- A splined shaft runs through a gear housing that travels along it. Where the shaft leaves the housing, a felt ring must keep chips and coolant out, but felt cannot seal on splines. This part gives it a round surface.
- Shaft: alloy steel 42CrMo4, ground, eight splines 5.95 mm wide, 37.8 mm outside, 31.6 mm core. Up to 1530 rpm.
- Housing: cast iron. Its end face is the datum. Inwards, a recess of 50.1 mm diameter, 5.1 mm deep, then a 44 mm bore.
- Outwards: the felt, 44 mm bore, from 0 to 4.5 mm, and a steel plate, 45 mm bore, to 6.5 mm. Both are screwed on after this part is in.
- It turns with the shaft and must follow the housing over 381 mm, at up to 625 mm/min.
- Yearly need: 40.

The part has to turn with one neighbour and travel with the other. A splined bore makes it turn with the shaft. A flange, 50 mm in diameter and 5 mm wide, sits in the housing's recess with 0.05 mm of play at each face, and the felt and its plate keep it there. No screw or ring is needed.

The barrel is 44 mm, the felt's bore, and reaches 12 mm out of the housing, past felt and plate. Over the splines it keeps a 3 mm wall.

The open grooves of the shaft are 3.1 mm deep. The broached bore fills them to within 0.2 mm, which stops chips; fine mist can still creep along the splines.

At 1530 rpm the flange's rim runs at π × 0.05 × 25.5 = 4 m/s beside cast iron, and the bore slides on 42CrMo4 steel. CuSn12 bronze bears both with little lubrication, and it wears before the shaft does. It is turned from bar, then broached.

The model, in CadQuery:

```python
"""Spline collar. Turns with the splined shaft and travels with the gear housing: it fills the grooves, and is round for the felt."""

import cadquery as cq

PLAY = 0.05  # running clearance of ways and plain bearings
SPLINES, SPLINE_MINOR, SPLINE_MAJOR, SPLINE_WIDTH = 8, 32, 38, 6  # ISO 14
BOX_THROAT = 44


def spline_face():
    sketch = cq.Sketch().circle(SPLINE_MINOR / 2)
    for k in range(SPLINES // 2):
        sketch = sketch.rect(2 * SPLINE_MAJOR, SPLINE_WIDTH, angle=360 * k / SPLINES)
    return sketch.circle(SPLINE_MAJOR / 2, mode="i").clean()


SPLINE_COLLAR = (BOX_THROAT, 50, 5)  # diameter in the felt; diameter and width of its flange

d, flange, width = SPLINE_COLLAR
collar = (
    cq.Workplane("XY", origin=(0, 0, -width - PLAY))
    .circle(flange / 2)
    .extrude(width)
    .faces(">Z")
    .workplane()
    .circle(d / 2)
    .extrude(12 + PLAY)
    .faces("<Z or >Z")
    .chamfer(0.5)
)
bore = (
    cq.Workplane("XY", origin=(0, 0, -width - 1))
    .placeSketch(spline_face())
    .extrude(12 + width + 1)
)

result = collar.cut(bore)
```
